The pan of a letter scale is a thin pressed disc; this part joins it to the stem below.

Measured up from the stem's shoulder:
- shoulder 4 mm across, with an M3 stud 6 mm long;
- underside of the pan at 15.2 mm; the pan is 1 mm thick, with a 3.2 mm hole and a flat middle about 12.5 mm across;
- on the pan lies a steel washer, 9 mm across, 0.8 mm thick, with a 3.2 mm hole;
- letters lie at 18.0 mm and must not touch the fastening.

The pan must sit square and never work loose, yet pan and hub together should unscrew from the stem. Loads are 50 N straight down, or 15 N on the pan 33 mm off centre. Indoor use; 20,000 a year.

A turned piece of C260 brass suits this: it needs a true seat and a thread on one axis, and it must be soft enough to rivet.

The flange, 10 mm across and 0.8 mm thick, seats the pan at 15.2 mm. A 3 mm spigot passes pan and washer, and its end is riveted over to 4 mm across and 0.5 mm high. The top is then at 17.5 mm, 0.5 mm below the letters.

With 15 N at 33 mm, the pan tries to tip over the flange's edge and lifts the washer with 15 x 28 / 5 = 84 N. That shears the riveted head at about 18 MPa.

Below, the shank tapers from 5.8 to 4.6 mm at the mouth. The M3 thread starts 1 mm inside, behind a plain 3.1 mm bore, so the hub screws right down onto the shoulder and stands square.

CAD program (OpenSCAD, mm):

```openscad
// Pan hub. Mouth on z = 0.

$fn = 96;

EDGE = 0.3;
DRILL_POINT = 118;
THREAD = 3;
THREAD_PITCH = 0.5;
HUB_Z = 160;
HUB_MOUTH_D = 4.6;
HUB_D = 5.8;
HUB_FLARE = 4.5;
HUB_TAPPED = 7.5;
HUB_DRILLED = 12;
RUNOUT_D = 3.1;
RUNOUT_L = 1;
FLANGE_D = 10;  // seat under the pan
FLANGE_T = 0.8;
FLANGE_R = 0.5;
SPIGOT_D = 3;
SPIGOT_HEAD_D = 4;
SPIGOT_HEAD_H = 0.5;
WASHER_T = 0.8;
PAN_Z = 178;
PAN_T = 1;
PAN_DISH = 1.8;
PAN_SEAT_Z = PAN_Z - PAN_DISH - PAN_T;

seat = PAN_SEAT_Z - HUB_Z;
r = SPIGOT_D / 2;
grip = seat + PAN_T + WASHER_T;
core = (THREAD - THREAD_PITCH) / 2;
top = grip + SPIGOT_HEAD_H;

// points of an arc about centre, from angle a to angle b
function arc(centre, radius, a, b, steps = $fn / 4) = [
    for (i = [0:steps])
        let (t = a + (b - a) * i / steps)
        centre + radius * [cos(t), sin(t)]
];

rotate_extrude()
    polygon(concat(
        [
            // floor
            [0, HUB_DRILLED + core / tan(DRILL_POINT / 2)],
            [core, HUB_DRILLED],
            [core, HUB_TAPPED],
            // tapped
            [THREAD / 2, HUB_TAPPED],
            [THREAD / 2, RUNOUT_L],
            [RUNOUT_D / 2, RUNOUT_L],
            [RUNOUT_D / 2, 0],
            // shank
            [HUB_MOUTH_D / 2, 0],
            [HUB_D / 2, HUB_FLARE]
        ],
        arc([HUB_D / 2 + FLANGE_R, seat - FLANGE_T - FLANGE_R], FLANGE_R, 180, 90),
        [
            // flange
            [FLANGE_D / 2, seat - FLANGE_T],
            [FLANGE_D / 2, seat],
            [r, seat],
            // head
            [r, grip],
            [SPIGOT_HEAD_D / 2, grip]
        ],
        arc([SPIGOT_HEAD_D / 2 - EDGE, top - EDGE], EDGE, 0, 90),
        [[0, top]]
    ));
```
